A two-wheeled sheet carrier has a base bar of 30 x 30 x 1.5 mm steel tube. Each wheel turns on a bolt that passes through the bar from behind. This part carries the bolt through the bar.

- Bolt: M10x85 with a plain 10 mm shank; its head bears on the part's rear end and must stand clear of the bar.
- Wheel: the bearings' inner ring, 16.4 mm outside, bears on the front end, 6.5 mm in front of the bar's front face. Nothing may touch the bearing's shield or the hub around that ring.
- The wheel takes 834 N. When the carrier leans back, the floor's push passes 41 mm in front of the point where the part's axis meets the bar's front face, measured level.
- Tightening the bolt must not crush the bar.
- Used outdoors and in damp vans.
- 8,000 a year.

The sleeve has to be a stiff spacer between bolt head and bearing, so that the clamping force bypasses the hollow bar. Plain mild steel tube does that, sawn square, tumbled and welded into the bar. The weld runs round it at the bar's front face only: behind the bar a bead would stand higher than the sleeve's end and foul the corners of the bolt head.

The outside is 16 mm, just under the 16.4 mm inner ring, so the end bears on that ring alone. The 2.8 mm wall leaves a 10.4 mm bore, 0.4 mm over the bolt.

Length is 6.5 + 30 + 0.5 = 37 mm. The last half millimetre stands out behind the bar and keeps the bolt head off its face.

Bending is worst at the bar's front face: 834 x 41 = 34 N m on a section of 330 mm³, or 104 MPa. It is powder coated with the frame, with both ends and the bore masked, since paint under the clamped ends would creep and slacken the bolt. The bare steel is greased against rust when the bolt goes in.

The part in OpenSCAD (millimetres):

```openscad
// Axle sleeve. z runs rearward from its front end, 6.5 mm in front of the bar;
// WHEEL_V and SLEEVE_FRONT count from the bar's middle, rearward positive.

$fn = 96;

TUBE = 30;
WHEEL_V = -37.5;
BOSS_W = 32;

// axle sleeve
SLEEVE_D = 16;
SLEEVE_WALL = 2.8;
SLEEVE_BACK = 0.5;
SLEEVE_FRONT = WHEEL_V + BOSS_W / 2;
SLEEVE_L = TUBE / 2 + SLEEVE_BACK - SLEEVE_FRONT;

diameter = SLEEVE_D;
bore = SLEEVE_D - 2 * SLEEVE_WALL;
length = SLEEVE_L;

linear_extrude(height = length)
    difference() {
        circle(d = diameter);
        circle(d = bore);
    }
```
